Keeps a 15 mm toothed belt from walking off a large aluminium pulley in a robot arm. One sits on each end of the teeth. Datum: pulley axis and the end face of the teeth.

- Hub Ø44 in the middle of the face; on the upper end it stands only 1 mm proud.
- Three M3 threads in the face, on a Ø62 circle.
- Tooth tips are at Ø75.6, and the back of the belt runs at Ø78.3.
- Fixed bracket legs stand 46.3 mm from the axis.
- Only light side rub from the belt; it must not be cut.
- 1,600 a year.

A belt that only drifts needs a thin rim, so this is a flat ring laser-cut from 1 mm 5052 sheet. At 1 mm it ends flush with the upper hub.

The outside is Ø81: 1.4 mm higher than the belt's back, so the belt cannot climb over, and still 5.8 mm clear of the bracket legs. The Ø44.6 bore gives the laser-cut edge 0.3 mm all round on the hub. The three holes are Ø3.8, so the hub centres the ring and the screws only clamp it.

Tumbling takes the burr off the edge that the belt rubs on. The ring is the same on both faces, so it fits either end of the pulley and cannot be put on wrongly.

The part in build123d (millimetres):

```python
"""Pulley flange."""

import math
from build123d import *

LOOSE = {3: 3.8, 4: 5}  # screw holes that are laser-cut or moulded
CUT_PLAY = 0.6  # on the diameter of what passes a laser-cut hole
RIM_T = 1
SPLINE_HUB_D = 44
RIM_D = 81
RIM_PCD = 62
THREE = [0, 120, 240]
CUT = Mode.SUBTRACT


def polar(r, angle, centre=(0, 0)):
    return centre[0] + r * math.cos(math.radians(angle)), centre[1] + r * math.sin(math.radians(angle))


def circle_of(pcd, angles, centre=(0, 0)):
    return [polar(pcd / 2, a, centre) for a in angles]


with BuildPart() as flange:
    with BuildSketch():
        Circle(RIM_D / 2)
        Circle((SPLINE_HUB_D + CUT_PLAY) / 2, mode=CUT)
        with Locations(*circle_of(RIM_PCD, THREE)):
            Circle(LOOSE[3] / 2, mode=CUT)
    extrude(amount=RIM_T)

result = flange.part
```
